Please design the upper half of a litter box's base. A drum turns in it, and cats step on it (100 N). Datum: ground, under the base's middle; x right, y back.

- Drum: radius 240, axis at z 257, y -212 to 184, domed in front. Entrance ring radius 164 ahead of it, gear radius 202 at y 191 to 206.
- Rollers 25 x 12 mm at x ±145, y -180 and 115, z 50, and a pinion of radius 23 at x -68, z 47, reach the drum from below. The rollers' axles, 5 x 20 mm, lie in slots of the floor that are open at the top; you hold them down.
- Base floor: 480 x 546, corners 88, meets you at z 74 with a 1.2 mm lip. Screws come up at x ±190, y -150, -60, 25, 90, and at x ±145, y 228, z 98.
- Rear support: on a flat at z 132, screws at x ±62, y 228 and 239; 100 N sideways, 125 mm up.
- Front: 15 mm buttons at x 131 and 158, z 96, 3 mm lamps above at z 110, and a 3.2 x 8.5 slot at x 111. Their 70 x 44 board stands behind.
- Two Hall boards, 40 x 22, hang from you on 2.9 mm screws: one at z 106.6, screws at x 76 and 104, y 227, for the magnets in the gear; one at z 101.6, screws at x -208, y -81.5 and -53.5, for the magnet in the drum's waste lid.

Urine and grit fall on it. 30,000 a year.

The piece is mostly a bowl that follows the drum, so I mould it in ABS with 3 mm walls. The cradle keeps 3 mm from the drum, too little for a paw. A scoop of radius 168 clears the ring and a trough of radius 205 the gear.

The outside is widest at z 74 and leans in above, so parting there lets the piece leave the mould. One side slide forms the panel's holes. A tongue goes inside the floor's lip with 1.1 mm of room for scatter between the mouldings, and eight tapered ribs near the middle of the sides centre it, where the wall can give.

In the bowl, windows open only over the four rollers and the pinion. Ribs beside each roller window hold its axle down. Bosses under the deck take the rear support's screws, smaller ones those of the Hall boards, and two slotted ribs hold the panel board. Inside, the corners between the walls have fillets of 1.4 to 1.5 mm.

CAD program (CadQuery, mm):

```python
"""Base top."""

from math import atan2, cos, degrees, hypot, radians, sin, sqrt, tan
import cadquery as cq

DRAFT, RIB_DRAFT, SHUT_OFF = 1, 0.5, 4  # the last is the lean where a mould's halves shut on each other
BOSS_D = 7
PILOT_D = 2.9
SMALL_BOSS_D = 6
SMALL_PILOT_D = 2.4
SCREW_LONG = 13
AXIS_Z = 257
DRUM_R = 240
FRONT_Y, FRONT_SLOPE, FRONT_ROUND = -212, 25, 40
REAR_Y, REAR_SLOPE, REAR_ROUND = 184, 5, 70
NOSE_SLOPE = 4  # the front wall under the entrance ring
RING_R = 164
SUPPORT_Y = (220.5, 246)
SUPPORT_MID = sum(SUPPORT_Y) / 2
SUPPORT_SCREWS = [(x, SUPPORT_MID + y) for x in (-62, 62) for y in (-5.5, 5.5)]
BIN_X = (-160, 68)
BIN_Y = (-162, 97)
BIN_MID = (sum(BIN_X) / 2, sum(BIN_Y) / 2)
LID_MAGNET_AT = (-97, -35, 208)
BASE_W, BASE_L, BASE_CORNER, BASE_WALL = 480, 546, 88, 3  # the sides bulge with the corners' radius
FLOOR_Z, WAIST_Z, DECK_Z = 7, 74, 132
FLOOR_ROUND, DECK_ROUND = 7, 4.5
WAIST_GAP, BASE_LAP = 0.4, 3
BASE_LIP, BASE_TONGUE, BASE_ROOM, BASE_LAND = 1.2, 1.4, 1.1, 15  # the room on each side takes what the two mouldings scatter
CENTRING_AT, CENTRING_D, CENTRING_LEAD, CENTRING_PLAY = (-50, 50), 0.8, 14, 0.1  # ribs near the middle of each side, where the wall gives
BASE_FILLET = 1.4  # between the walls, inside
CRADLE_GAP, SCOOP_R, SCOOP_BLEND = 3, 168, 16
TROUGH_R, TROUGH_Y, TROUGH_SLOPE = 205, 209, 1.5  # room for the ring gear
DRIVE_WINDOW = ((-91, -23), (189, 215), 76)  # at its top
CROSS_RIB_YS = (-150, -60, 25, 90)
BASE_SCREWS = [(x, y, WAIST_Z) for x in (-190, 190) for y in CROSS_RIB_YS] + [(x, 228, 98) for x in (-145, 145)]
FLOOR_TOP = FLOOR_Z + BASE_WALL
ROLLER_D = 25
ROLLER_ANGLE = 35
ROLLER_YS = (-180, 115)
AXLE_D = 5
KEEPER_Y = 8.7
FORK_GAP = 14
ROLLER_X = (DRUM_R + ROLLER_D / 2) * sin(radians(ROLLER_ANGLE))
ROLLER_Z = AXIS_Z - (DRUM_R + ROLLER_D / 2) * cos(radians(ROLLER_ANGLE))
ROLLERS = [(s * ROLLER_X, y, ROLLER_Z) for y in ROLLER_YS for s in (-1, 1)]
BUTTON_D = 15
BUTTON_XS = (131, 158)
BUTTON_Z = 96
LENS_D, LENS_Z = 3, 110
WINDOW_X, WINDOW_W, WINDOW_H = 111, 3.2, 8.5
LENS_BACK_Y, LENS_COLLAR, GLUE_GAP = -257.8, 1.8, 0.03
LENS_SEAT_Y = LENS_BACK_Y - LENS_COLLAR
BUTTON_PLAY = 0.45
BOARD_T = 1.6
PANEL_AT = (135, -254.4, 92)
PANEL_SIZE = (70, 44)
PANEL_RIBS = (102.5, 168.3)
HALL_AT = (90, 225, 106.6)
HALL_HOLES = [(-14, -2), (14, -2)]
LID_HALL_AT = (-206, BIN_MID[1] + LID_MAGNET_AT[1], 101.6)
ALONG_DRUM = cq.Plane(origin=(0, 0, 0), xDir=(0, 0, 1), normal=(-1, 0, 0))  # a sketch's x is the radius, its y the drum's axis
UP, DOWN = 1, -1
FAR = 400


def slope(angle):
    return tan(radians(angle))


def together(parts):
    """One workplane that holds all the parts."""
    group = cq.Workplane()
    for part in parts:
        group.add(part)
    return group


def beside(path, by):
    """The open path moved to its left, with its corner radii."""
    ways = [cq.Vector(b[0] - a[0], b[1] - a[1]).normalized() for a, b in zip(path, path[1:])]
    moved = []
    for c, a, b in zip(path, [ways[0], *ways], [*ways, ways[-1]]):
        shift = cq.Vector(-a.y - b.y, a.x + b.x) * (by / (1 + a.dot(b)))
        moved.append((c[0] + shift.x, c[1] + shift.y, *[r - by * (1 if a.cross(b).z > 0 else -1) for r in c[2:]]))
    return moved


def turned(*corners):
    """A body round the y axis, from (radius, y) corners; a third number rounds that corner."""
    points = [cq.Vector(c[0], c[1]) for c in corners]
    profile = cq.Workplane(ALONG_DRUM).moveTo(points[0].x, points[0].y)
    for c, before, at, after in zip(corners[1:], points, points[1:], [*points[2:], points[0]]):
        if len(c) > 2:
            a, b = (before - at).normalized(), (after - at).normalized()
            run = c[2] / tan(a.getAngle(b) / 2)
            start, end = at + a * run, at + b * run
            profile = profile.lineTo(start.x, start.y).tangentArcPoint((end.x, end.y), relative=False)
        else:
            profile = profile.lineTo(at.x, at.y)
    return profile.close().revolve(360, (0, 0, 0), (0, 1, 0))


def block(xs=(-FAR, FAR), ys=(-FAR, FAR), zs=(-FAR, FAR)):
    middle = (sum(xs) / 2, sum(ys) / 2, sum(zs) / 2)
    return cq.Workplane("XY", origin=middle).box(xs[1] - xs[0], ys[1] - ys[0], zs[1] - zs[0])


def pad(xs, ys, z0, z1, r=0, draft=DRAFT):
    """A block with corners of radius r that narrows from z0 to z1."""
    sections = []
    for z, less in ((z0, 0), (z1, abs(z1 - z0) * slope(draft))):
        section = cq.Sketch().rect(xs[1] - xs[0] - 2 * less, ys[1] - ys[0] - 2 * less)
        if r:
            section = section.vertices().fillet(r - less)
        sections.append(section.moved(cq.Location(cq.Vector(sum(xs) / 2, sum(ys) / 2, z))))
    return cq.Workplane("XY").placeSketch(*sections).loft(ruled=True)


def rib(a, b, tip_z, root_z, tip):
    """A wall from a to b that thickens from its tip to its root."""
    half = hypot(b[0] - a[0], b[1] - a[1]) / 2
    return (
        pad((-half, half), (-tip / 2, tip / 2), tip_z, root_z, draft=-RIB_DRAFT)
        .rotate((0, 0, 0), (0, 0, 1), degrees(atan2(b[1] - a[1], b[0] - a[0])))
        .translate(((a[0] + b[0]) / 2, (a[1] + b[1]) / 2, 0))
    )


def post(at, d, length, draft=DRAFT):
    """A boss of diameter d at its tip, which widens upwards."""
    return cq.Workplane(obj=cq.Solid.makeCone(d / 2, d / 2 + length * slope(draft), length, cq.Vector(*at)))


def pilot(at, way, depth, d=PILOT_D):
    """A cored hole with a lead-in, tapered for a screw."""
    tip = d / 2 - depth * slope(RIB_DRAFT + 0.1)
    return (
        cq.Workplane("XZ", origin=at)
        .polyline([(0, 0), (d / 2 + 0.4, 0), (d / 2, way * 0.5), (tip, way * depth), (0, way * depth)])
        .close()
        .revolve(360, (0, 0, 0), (0, 1, 0))
    )


def about(middle, half):
    return middle - half, middle + half


def front_y(r):
    return FRONT_Y - (DRUM_R - r) * slope(FRONT_SLOPE)


def nose_y(r, inset=0):
    return front_y(RING_R) - (RING_R - r) * slope(NOSE_SLOPE) + inset / cos(radians(NOSE_SLOPE))


def rear_y(r, inset=0):
    return REAR_Y + (DRUM_R - r) * slope(REAR_SLOPE) - inset / cos(radians(REAR_SLOPE))


def drum_path(inset, front_r=20, rear_r=10):
    skin = [(20, nose_y(20)), (RING_R, front_y(RING_R)), (DRUM_R, FRONT_Y, FRONT_ROUND), (DRUM_R, REAR_Y, REAR_ROUND), (20, rear_y(20))]
    return [(front_r, nose_y(front_r, inset)), *beside(skin, inset)[1:-1], (rear_r, rear_y(rear_r, inset))]


def drum_body(inset):
    """The solid drum, so far inside its skin."""
    path = drum_path(inset)
    return turned((0, path[0][1]), *path, (0, path[-1][1]))


def barrel(r, y0, y1):
    return turned((0, y0), (r, y0), (r, y1), (0, y1))


def base_side(plane, origin, inset):
    """The section of the base's side, from the corners' axis outwards."""
    r = BASE_CORNER - inset
    low, high = FLOOR_Z + FLOOR_ROUND - WAIST_Z, DECK_Z - DECK_ROUND - WAIST_Z  # the middles of the rounds, from the waist
    floor_reach, deck_reach = BASE_CORNER - FLOOR_ROUND, BASE_CORNER - DECK_ROUND
    floor_x, deck_x = sqrt(floor_reach**2 - low**2), sqrt(deck_reach**2 - high**2)
    return (
        cq.Workplane(plane, origin=origin)
        .moveTo(0, FLOOR_Z + inset)
        .lineTo(floor_x, FLOOR_Z + inset)
        .tangentArcPoint((floor_x * r / floor_reach, WAIST_Z + low * r / floor_reach), relative=False)
        .threePointArc((r, WAIST_Z), (deck_x * r / deck_reach, WAIST_Z + high * r / deck_reach))
        .tangentArcPoint((deck_x, DECK_Z - inset), relative=False)
        .lineTo(0, DECK_Z - inset)
        .close()
    )


def base_body(inset):
    """The solid base, so far inside its skin: widest at the waist, leaning in above and tucked under below."""
    x, y = BASE_W / 2 - BASE_CORNER, BASE_L / 2 - BASE_CORNER
    return (
        base_side("XZ", (x, 0, 0), inset).extrude(-y)
        .union(base_side("XZ", (x, y, 0), inset).revolve(90, (0, 0, 0), (0, 1, 0)))
        .union(base_side("YZ", (0, y, 0), inset).extrude(x))
        .union(block((0, x), (0, y), (FLOOR_Z + inset, DECK_Z - inset)))
        .mirror("YZ", union=True)
        .mirror("XZ", union=True)
    )


def waist_line(inset, z0, z1, draft=0):
    return pad(about(0, BASE_W / 2 - inset), about(0, BASE_L / 2 - inset), z0, z1, BASE_CORNER - inset, draft)


def base_tongue():
    """The top's half of the lap joint, with the tapered ribs that centre it in the floor's lip."""
    face, tip, root = BASE_LIP + BASE_ROOM, WAIST_Z - BASE_LAP + WAIST_GAP, WAIST_Z + BASE_LAND
    sunk = BASE_LIP + CENTRING_PLAY + CENTRING_D / 2 + (WAIST_Z - tip) * slope(CENTRING_LEAD)
    ribs = [at for side in (-1, 1) for by in CENTRING_AT for at in ((side * (BASE_W / 2 - sunk), by, tip), (by, side * (BASE_L / 2 - sunk), tip))]
    return (
        waist_line(face, tip, root)
        .cut(waist_line(face + BASE_TONGUE, tip, root, DRAFT))
        .union(together(post(at, CENTRING_D, BASE_LAP + 0.5, CENTRING_LEAD) for at in ribs))
    )


def cradle(wall):
    """The drum's room in the base, with the scoop under the ring and the trough for the gear, grown by wall."""
    trough = beside([(TROUGH_R, REAR_Y - 30), (TROUGH_R, TROUGH_Y, 3), (20, TROUGH_Y + (TROUGH_R - 20) * slope(TROUGH_SLOPE))], -wall)
    return (
        drum_body(-CRADLE_GAP - wall)
        .union(barrel(SCOOP_R + wall, -BASE_L, 0))
        .union(turned((0, trough[0][1]), *trough, (0, trough[-1][1])))
        .translate((0, 0, AXIS_Z))
    )


def base_room():
    """The hollow of the base under deck and cradle, rounded where their walls meet."""
    underside = cradle(BASE_WALL)
    for r in (SCOOP_R, TROUGH_R):
        circles = underside.edges("%CIRCLE").filter(lambda edge: abs(edge.radius() - r - BASE_WALL) < 0.01)
        underside = circles.sort(lambda edge: abs(edge.Center().y))[0].fillet(BASE_WALL / 2)
    inside = base_body(BASE_WALL)
    skins = [inside.shells().val(), underside.shells().val()]

    def where_walls_meet(edge):
        middle = cq.Vertex.makeVertex(*edge.positionAt(0.5).toTuple())
        return all(skin.distance(middle) < 0.01 for skin in skins)

    return inside.cut(underside).edges().filter(where_walls_meet).fillet(BASE_FILLET)


def roller_window(x, y):
    return pad(about(x, ROLLER_D / 2 + 0.8), about(y, FORK_GAP / 2 - 0.1), ROLLER_Z - 10, ROLLER_Z + 26, 1, -RIB_DRAFT)


def drive_window():
    xs, ys, top = DRIVE_WINDOW
    return pad(xs, ys, top, FLOOR_TOP + 20, draft=-SHUT_OFF)


def panel_holes():
    """The holes for buttons, lenses and window, in the front face."""
    return (
        cq.Workplane("XZ", origin=(0, -BASE_L / 2 - 5, 0))
        .pushPoints([(x, BUTTON_Z) for x in BUTTON_XS])
        .circle(BUTTON_D / 2 + BUTTON_PLAY)
        .pushPoints([(x, LENS_Z) for x in BUTTON_XS])
        .circle(LENS_D / 2 + GLUE_GAP)
        .pushPoints([(WINDOW_X, BUTTON_Z)])
        .slot2D(WINDOW_H + 2 * GLUE_GAP, WINDOW_W + 2 * GLUE_GAP, 90)
        .extrude(-18.5)
    )


def scoop_blend():
    """What is rounded off where the scoop runs out into the deck."""
    z = DECK_Z - SCOOP_BLEND
    x = sqrt((SCOOP_R + SCOOP_BLEND) ** 2 - (AXIS_Z - z) ** 2)
    lean = atan2(x, AXIS_Z - z)
    corner_x = sqrt(SCOOP_R**2 - (AXIS_Z - DECK_Z) ** 2)
    middle = (lean + atan2(corner_x, AXIS_Z - DECK_Z)) / 2
    return (
        cq.Workplane("XZ")
        .moveTo(corner_x, DECK_Z)
        .lineTo(x, DECK_Z)
        .threePointArc(
            (x - SCOOP_BLEND * sin(lean / 2), z + SCOOP_BLEND * cos(lean / 2)),
            (x - SCOOP_BLEND * sin(lean), z + SCOOP_BLEND * cos(lean)),
        )
        .threePointArc((SCOOP_R * sin(middle), AXIS_Z - SCOOP_R * cos(middle)), (corner_x, DECK_Z))
        .close()
        .extrude(BASE_L / 2)
        .mirror("YZ", union=True)
    )


between = base_body(BASE_WALL / 2).cut(cradle(BASE_WALL / 2))
board = PANEL_AT[1] - BOARD_T - 0.3, PANEL_AT[1]
top = (
    base_body(0)
    .cut(base_room())
    .cut(block(zs=(0, WAIST_Z + WAIST_GAP)).cut(base_body(BASE_WALL + 0.5)))
    .union(base_tongue())
    .cut(cradle(0))
    .cut(scoop_blend())
)
# seats for the lenses' collars
top = top.union(together(block(about(x, 3.2), (-FAR, LENS_SEAT_Y), (LENS_Z - 3.2, DECK_Z)).intersect(between) for x in BUTTON_XS))
top = top.cut(panel_holes())
top = top.cut(together(roller_window(x, y) for x, y, z in ROLLERS))
top = top.cut(drive_window())
hall_screws = [(HALL_AT[0] + x, HALL_AT[1] - y, HALL_AT[2]) for x, y in HALL_HOLES]
hall_screws += [(LID_HALL_AT[0] + y, LID_HALL_AT[1] + x, LID_HALL_AT[2]) for x, y in HALL_HOLES]
# ribs that hold the rollers' axles down, and the screw bosses
keepers = [rib((x - 1, y + by), (x + 1, y + by), z + AXLE_D / 2 + 0.1, z + 14, 1.8) for x, y, z in ROLLERS for by in (-KEEPER_Y, KEEPER_Y)]
bosses = [post(at, BOSS_D - 0.4, 45, RIB_DRAFT) for at in BASE_SCREWS]
top = top.union(together(part.intersect(between) for part in keepers + bosses))
top = top.union(together(post((x, y, DECK_Z - SCREW_LONG), BOSS_D, SCREW_LONG - 1) for x, y in SUPPORT_SCREWS))
top = top.union(together(post(at, SMALL_BOSS_D - 0.4, DECK_Z - 1 - at[2], RIB_DRAFT).intersect(between) for at in hall_screws))
pilots = [pilot(at, UP, 26 if at[2] == WAIST_Z else 30) for at in BASE_SCREWS]
pilots += [pilot((x, y, DECK_Z), DOWN, SCREW_LONG - 2) for x, y in SUPPORT_SCREWS]
pilots += [pilot(at, UP, 21, SMALL_PILOT_D) for at in hall_screws]
top = top.cut(together(pilots))
for x in PANEL_RIBS:  # slotted ribs that the panel board slides into
    top = top.union(rib((x, -BASE_L / 2), (x, PANEL_AT[1] + 16), WAIST_Z + 4, DECK_Z, 1.4).intersect(between))
    top = top.cut(pad((x - 1.9, x + 1.9), board, PANEL_AT[2] + PANEL_SIZE[1] / 2 + 0.3, WAIST_Z + 3, draft=-RIB_DRAFT))

result = top
```
